This beam closes the rear of a packing cell's roof and brings the robot's cables and air hose from the right-hand post to the robot. Measured from its left end and its middle height, it joins two posts of 100 mm square mild steel tube that stand 1,250 mm apart, carries about 400 N from a 100 mm square cross beam at 845 mm on its front, and meets a 60 mm brace from below 254 mm from each end; on its front sit cable glands M25 x 1.5 at 657 mm and M20 x 1.5 at 593 mm, both 5 mm low, and two M12 x 1.5 at 440 and 410 mm, 10 mm high. Two cables of 16 and 12 mm, a 5 mm lead and a 6 mm hose enter at the right end and are drawn in by hand, in a splashed indoor hall; 50 beams are needed a year.

The posts are 100 mm square, so a mild steel tube of the same size, sawn to 1,250 mm, gives flush faces to weld, and its hollow is the cable duct. The load hardly matters: even at mid-span, 400 N bends a 100 x 5 tube by about 0.03 mm.

The 5 mm wall gives the 1.5 mm gland threads just over three turns, so no lock nuts are needed inside. Three 70 mm hand holes go in the rear wall, where they leave the gland face whole. One lies at 425 mm, behind the two small glands, one at 625 mm, between the large ones, and one at 1,185 mm, where the cables turn in from the post. The flat of the wall is 85 mm high, so each hole leaves 7.5 mm above and below. That seats the 4 mm rim of the blanking grommet that shuts each hole against splashes once the cables are in. The beam is painted with the welded frame.

CAD program (CadQuery, mm):

```python
"""Cable beam. It is drawn on end: Z runs along it from its left end, Y is up from its middle height, and its front is at -X.
In the tables of glands and hand holes, x counts from the beam's mid-length and z from the floor."""

import cadquery as cq

LENGTH = 1450
HEIGHT = 2200
TUBE, TUBE_WALL, TUBE_CORNER = 100, 5, 7.5
LONG_BEAM = LENGTH - 2 * TUBE
ROOF = HEIGHT - TUBE
ROOF_Z = HEIGHT - TUBE / 2
PAD = 30
BASE_Z, BASE = ROOF - PAD - 40, 40
BASE_TOP = BASE_Z + BASE
SOCKET_Z = 75
POWER_X = 32
SIGNAL_X = -32
EJECTOR_X = -200
EJECTOR_PORT = 15
HAND_HOLE = 70
HAND_HOLE_X = (EJECTOR_X, 0, 560)
ROOF_GLANDS = {  # x, z, thread
    "power": (POWER_X, BASE_TOP + SOCKET_Z, 25),
    "signal": (SIGNAL_X, BASE_TOP + SOCKET_Z, 20),
    "lead": (EJECTOR_X + EJECTOR_PORT, ROOF_Z + 10, 12),
    "air": (EJECTOR_X - EJECTOR_PORT, ROOF_Z + 10, 12),
}


def square_bar(size, corner, length):
    return cq.Workplane("XY").rect(size, size).extrude(length).edges("|Z").fillet(corner)


def frame_tube(length):
    bore = square_bar(TUBE - 2 * TUBE_WALL, TUBE_CORNER - TUBE_WALL, length)
    return square_bar(TUBE, TUBE_CORNER, length).cut(bore)


def make_cable_beam():
    beam = frame_tube(LONG_BEAM)
    front = cq.Workplane("YZ", origin=(-TUBE / 2, 0, LONG_BEAM / 2))
    for x, z, d in ROOF_GLANDS.values():
        beam = beam.cut(front.moveTo(z - ROOF_Z, x).circle(d / 2).extrude(TUBE_WALL + 1))
    hand_holes = (
        cq.Workplane("YZ", origin=(TUBE / 2, 0, LONG_BEAM / 2))
        .pushPoints([(0, x) for x in HAND_HOLE_X])
        .circle(HAND_HOLE / 2)
        .extrude(-(TUBE_WALL + 1))
    )
    return beam.cut(hand_holes)


result = make_cable_beam()
```
